A toy's disc launcher needs one piece, 100,000 a year, that stacks ten foam discs (32 mm across, 4 thick) over a flat deck, releases them forward singly and carries the drive. From the stack's axis and the deck's top, x left and y backwards, it holds two 20.1 by 15.1 mm motors, shafts down, flats toward x, with faces at (25.25, −16, 6.8) and (−26.9, 4.4, 1.6), the 2 mm pin of an 11 mm roller at (−20.75, −16), which pinches each disc against a 21.2 mm wheel on the first motor's shaft, a microswitch at z 6.8 with 2 mm holes at (2.2, 22.9) and (2.2, 29.4), and the deck by screws at (20.5, 16), (−19.5, 20) and (−20.3, −26). A pusher 23.6 wide and 3.3 thick comes 15 mm forward from behind; its upright 2.2 mm pin, at (−10.5, 31.8) when back, presses the switch; the chute ends at y −38.9, and a lid leaves 41.6 mm above the deck.

Tube, motors and roller pin must agree with each other without adjustment, so they share one ABS moulding that opens along the tube.

Its base is a roof 5.2 mm above the deck. The lowest disc passes under it, while the second, which lies from 4 to 8 mm, is caught by 2.8 mm. The tube is 33.2 mm wide at the bottom, opens 0.6° upward for the mould, and ends at 41 mm, 1 mm above a full stack. Walls under the roof guide disc and pusher, and two inner rails hold the pusher down.

Each motor presses into a cup 9 or 10 mm deep, 0.045 mm tight a side at its floor. Webs tie both cups to the tube. The roof has a slot for the pusher's pin. One wall of it lies 0.1 mm behind the pin and backs it against the switch's spring. Two 1.9 mm pegs set the switch's place, and glue holds it there.

The part in build123d (millimetres):

```python
"""Magazine. Roof of the chute, with the disc tube and both motors' cups on it and the guide walls under it.

Here z counts from the floor under the toy: the stack's axis stands at x 0, y 4, and the deck's top lies at z 155."""

import math
from build123d import *

WALL = 1.6
THIN = 1.3
DRAFT = 1.0
ROOT, RIB_ROOT = 0.7, 0.5  # radius of the inside corners between walls; at ribs and posts
PLAY = 0.1  # round trapped pieces, a side
TIGHT = 0.03
PILOT = 1.8
POST = 5.0
MOTOR_D = 20.1
MOTOR_FLATS = 15.1
MOTOR_CORNER = 1.5
MOTOR_BOSS = 6.1
PIN = 2
MICRO_PITCH = 6.5
MICRO_HOLE = 2
MICRO_HINGE, MICRO_REACH, MICRO_RISE, MICRO_ROLLER = (-5.4, 5.3), 10.8, 3.4, 4.8  # its lever and roller
MICRO_HELD = 2.5
MODULE = 0.5
PINION = 10
PINION_SHIFT = 0.3
MOUTH_Y = -35
SPEAKER_Y = 40.5
DECK_Z, GATE_H, STACK_Y, MAGAZINE_D, MAGAZINE_TOP = 155, 5.2, 4, 33.2, 196
ROOF_Z = DECK_Z + GATE_H
NIP_Y = -12
NIP = 30.5
ROTOR_D = 20
IDLER_D = 11
ROTOR_AT, IDLER_AT = ((NIP + ROTOR_D) / 2, NIP_Y), (-(NIP + IDLER_D) / 2, NIP_Y)
FEED_FIRST, FEED_SECOND, FEED_CRANK = 40, 48, 48  # teeth: 92 to 1
CRANK_AT = (0, 21)
CRANK_R = 7.5
PUSHER_W = 23.6
PUSHER_T = 3.3
FLAG_AT = (-10.5, 35.8)
FLAG_D = 2.2
LAUNCHER_SCREWS = [(20.5, 20), (-19.5, 24), (-20.3, -22)]
Z = Vector(0, 0, 1)


def spot(axis, at, u, v):
    """Sketches across x are drawn in (y, z), across y in (x, z), across z in (x, y)."""
    return Vector(*{"x": (at, u, v), "y": (u, at, v), "z": (u, v, at)}[axis])


def outline(points, axis, at, inset=0.0):
    """A closed sketch through points (u, v) or (u, v, corner radius), drawn smaller all round by inset."""
    flat = [Vector(*p[:2]) for p in points]
    hand = math.copysign(1, sum(a.cross(b).Z for a, b in zip(flat, flat[1:] + flat[:1])))
    corners, place = [], lambda p: spot(axis, at, p.X, p.Y)
    for before, here, after, given in zip(flat[-1:] + flat, flat, flat[1:] + flat[:1], points):
        a, b = (here - before).normalized(), (after - here).normalized()
        tip, turn = here + Z.cross(a + b) * (hand * inset / (1 + a.dot(b))), math.atan2(a.cross(b).Z, a.dot(b))
        radius = max(given[2] - inset * math.copysign(1, turn * hand), 0.2) if len(given) > 2 and given[2] else 0
        back = radius * math.tan(abs(turn) / 2)
        corners.append([place(p) for p in ((tip - a * back, tip + (b - a).normalized() * (radius / math.cos(turn / 2) - radius), tip + b * back) if radius else (tip,))])
    edges = []
    for corner, following in zip(corners, corners[1:] + corners[:1]):
        edges += [Edge.make_three_point_arc(*corner)] if len(corner) > 1 else []
        edges.append(Edge.make_line(corner[-1], following[0]))
    return Wire(edges)


def pad(points, axis, start, end, draft=DRAFT, inset=0.0):
    """The sketch extruded from start to end; it narrows by the draft, or widens if that is negative."""
    first = outline(points, axis, start, inset)
    if not draft:
        return Solid.extrude(Face(first), spot(axis, end - start, 0, 0))
    return Solid.make_loft([first, outline(points, axis, end, inset + abs(end - start) * math.tan(math.radians(draft)))], ruled=True)


def rect(u0, u1, v0, v1, radius=0):
    return [(u0, v0, radius), (u1, v0, radius), (u1, v1, radius), (u0, v1, radius)]


def flipped(points, hand):
    return [(hand * p[0], *p[1:]) for p in points]


def rod(d, start, way, length, draft=0.0):
    """A round feature that starts d across and narrows by the draft."""
    base, end = Plane(Vector(start), z_dir=Vector(way)), d / 2 - length * math.tan(math.radians(draft))
    return Solid.make_cone(d / 2, end, length, base) if draft else Solid.make_cylinder(d / 2, length, base)


def turned(profile, centre=(0, 0, 0), way=Z):
    """A profile of (radius, height[, corner radius]) revolved about way."""
    return Solid.revolve(Face(outline(profile, "y", 0)), 360, Axis.Z).transform_shape(Plane(Vector(centre), z_dir=Vector(way)).reverse_transform)


def polar(centre, radius, angle):
    return centre[0] + radius * math.cos(math.radians(angle)), centre[1] + radius * math.sin(math.radians(angle))


def cut(*tools):
    add(list(tools), mode=Mode.SUBTRACT)


def inside_corners(piece, x=(0, 99), y=(-99, 99), z=(0, 250)):
    """The sharp inside edges of a piece that lie wholly within these bounds; x counts to both sides."""
    sides, found = {}, []
    for face in piece.faces():
        for edge in face.edges():
            sides.setdefault(edge, []).append(face)
    for edge, faces in sides.items():
        points = [edge @ (k / 8) for k in range(9)] if len(faces) == 2 else []
        if points and all(low <= v <= high for p in points for v, (low, high) in zip((abs(p.X), p.Y, p.Z), (x, y, z))):
            if faces[0].normal_at(points[4]).cross(faces[1].normal_at(points[4])).dot(edge % 0.5) < -0.4:
                found.append(edge)
    return found


def rounded_end(room, axis, end, radius=ROOT):
    """A room with the edges round its first (0) or last (-1) face on that axis rounded."""
    room = room.solid()
    return room.fillet(radius, room.edges().group_by(axis)[end])


def pilot(start, way, length):
    """The hole in which a tapping screw cuts its thread."""
    return rod(PILOT + 0.08, start, way, length, DRAFT * 0.6)


def centres(wheel):
    """Distance between a pinion and its wheel."""
    return MODULE * ((PINION + wheel) / 2 + PINION_SHIFT) + 0.05


SECOND_AT = polar(CRANK_AT, centres(FEED_CRANK), 240)
FIRST_AT = polar(SECOND_AT, centres(FEED_SECOND), 220)
FEED_MOTOR_AT = polar(FIRST_AT, centres(FEED_FIRST), 131)
FEED_MOTOR_Z, ROTOR_MOTOR_Z, DECK_UNDER = DECK_Z + WALL, ROOF_Z + WALL, DECK_Z - WALL
SHORT_PIN = 10
IDLER_PIN_Z = DECK_UNDER + 0.8
CHUTE_X, CHUTE_Y, ROOF_END = MAGAZINE_D / 2 + PLAY, MOUTH_Y + PLAY, SPEAKER_Y - 3
ROLLER_HELD = polar(polar(MICRO_HINGE, MICRO_REACH, MICRO_HELD), MICRO_RISE, MICRO_HELD + 90)  # in the home switch's own frame
HOME_AT = (FLAG_AT[0] + (FLAG_D + MICRO_ROLLER) / 2 + ROLLER_HELD[1], FLAG_AT[1] - 0.4 - ROLLER_HELD[0])  # it lies on the roof, its roller toward -x


def motor_section(at, z0, z1, grow=0.0, draft=0.0):
    """The can of a 130 motor, upright, its flats toward x."""
    can = rod(MOTOR_D + 2 * grow, (*at, z0), Z * (z1 - z0), abs(z1 - z0), draft) & pad(rect(at[0] - MOTOR_FLATS / 2, at[0] + MOTOR_FLATS / 2, at[1] - 15, at[1] + 15), "z", z0, z1, draft, -grow)
    return can.solid().fillet(MOTOR_CORNER + grow, [e for e in can.edges() if e.bounding_box().size.Z > 0.5])


wall, guide = CHUTE_X + THIN, PUSHER_W / 2 + 0.2
roof = [(wall, CHUTE_Y), (wall, -26), (30.5, -24.5, 3), (35, -20, 3), (35, -4, 3), (24, 7, 5), (24.5, 22, 4), (guide + THIN, 30, 3), (guide + THIN, ROOF_END), (-guide - THIN, ROOF_END), (-guide - THIN, 31, 3),
        (-23.5, 27, 3), (-23.5, 8), (-24.5, -25.3, 2), (-wall, -26.5), (-wall, CHUTE_Y)]
with BuildPart() as magazine:
    add(pad(roof, "z", ROOF_Z, ROTOR_MOTOR_Z, 0))
    add(motor_section(ROTOR_AT, ROOF_Z + 1, ROTOR_MOTOR_Z + 9, 1.5, DRAFT))
    fillet(inside_corners(magazine.part, z=(ROOF_Z + 1, MAGAZINE_TOP)), RIB_ROOT)
    r = MAGAZINE_D / 2 + 1.8
    add(turned([(0, ROOF_Z + 1), (r + 1, ROOF_Z + 1), (r + 1, ROTOR_MOTOR_Z), (r, ROTOR_MOTOR_Z, ROOT), (r - 0.36, MAGAZINE_TOP), (0, MAGAZINE_TOP)], (0, STACK_Y, 0)))
    for start, end, top in ((-37, -17, ROTOR_MOTOR_Z + 9), (155, 192, FEED_MOTOR_Z + 10)):  # webs that tie the motors' cups to the tube
        add(pad([polar((0, STACK_Y), r + k, a) for k, a in ((-1, start), (3, start), (3, end), (-1, end))], "z", ROOF_Z + 1, top, DRAFT))
    for s in (1, -1):
        walls = [rect(CHUTE_X, wall, CHUTE_Y, NIP_Y - 9), rect(CHUTE_X, wall, NIP_Y + 9, STACK_Y + 9), rect(guide, guide + THIN, STACK_Y + 12, ROOF_END)]
        add([pad(flipped(w, s), "z", ROOF_Z, DECK_Z, DRAFT * 0.6) for w in walls])
        add(pad(flipped(rect(5, 5 + THIN, STACK_Y + 17, ROOF_END), s), "z", ROOF_Z, DECK_Z + PUSHER_T + 0.2, 0))  # holds the pusher down
    for x, y in (((0, guide + PLAY), (STACK_Y, ROOF_END + 1)), ((CHUTE_X - PLAY, CHUTE_X + PLAY), (CHUTE_Y - 1, 0)), ((CHUTE_X - PLAY, wall + PLAY), (NIP_Y, STACK_Y + 10))):
        fillet([e for e in inside_corners(magazine.part, x, y, (DECK_Z, ROOF_Z + PLAY)) if e.length > 5], RIB_ROOT)
    add([motor_section(FEED_MOTOR_AT, ROOF_Z + 1, end, 1.5, DRAFT) for end in (FEED_MOTOR_Z + 10, DECK_Z)])
    add(pad(rect(-wall - 2.5, -wall + THIN / 2, STACK_Y - 4.5, STACK_Y), "z", ROOF_Z, DECK_Z, DRAFT))  # fills the wedge between that cup and the guide wall
    add([rod(POST, (*p, DECK_Z), Z, ROOF_Z - DECK_Z + 0.5, -DRAFT * 0.6) for p in LAUNCHER_SCREWS])
    add(rod(POST, (*IDLER_AT, ROOF_Z + 1), Z, 4))
    r = (MICRO_HOLE - PLAY) / 2
    add([turned([(0, -1), (r, -1), (r, 4.2), (r - 0.3, 4.5), (0, 4.5)], (HOME_AT[0], HOME_AT[1] + s * MICRO_PITCH / 2, ROTOR_MOTOR_Z)) for s in (1, -1)])  # they locate the home switch
    back = FLAG_AT[0] - FLAG_D / 2 - PLAY  # this wall of the slot backs the pusher's pin against the home switch's spring
    cut(pad(rect(back, FLAG_AT[0] + FLAG_D / 2 + 0.4, FLAG_AT[1] - 2 * CRANK_R - FLAG_D / 2 - 0.2, ROOF_END + 2, 1.3), "z", ROOF_Z - 1, ROTOR_MOTOR_Z + 1, 0))
    cut(rod(MAGAZINE_D, (0, STACK_Y, ROOF_Z - 1), Z, 40, -DRAFT * 0.6))
    for at, z in ((ROTOR_AT, ROTOR_MOTOR_Z), (FEED_MOTOR_AT, FEED_MOTOR_Z)):
        cut(rounded_end(motor_section(at, z + 0.01, z + 12, -0.045, -DRAFT * 0.6), Axis.Z, 0), rod(MOTOR_BOSS + PLAY, (*at, z - 3), Z, 4))
    cut(*(pilot((*p, DECK_Z), Z, 8) for p in LAUNCHER_SCREWS), rod(PIN - TIGHT, (*IDLER_AT, IDLER_PIN_Z + SHORT_PIN), -Z, 5))

result = magazine.part
```
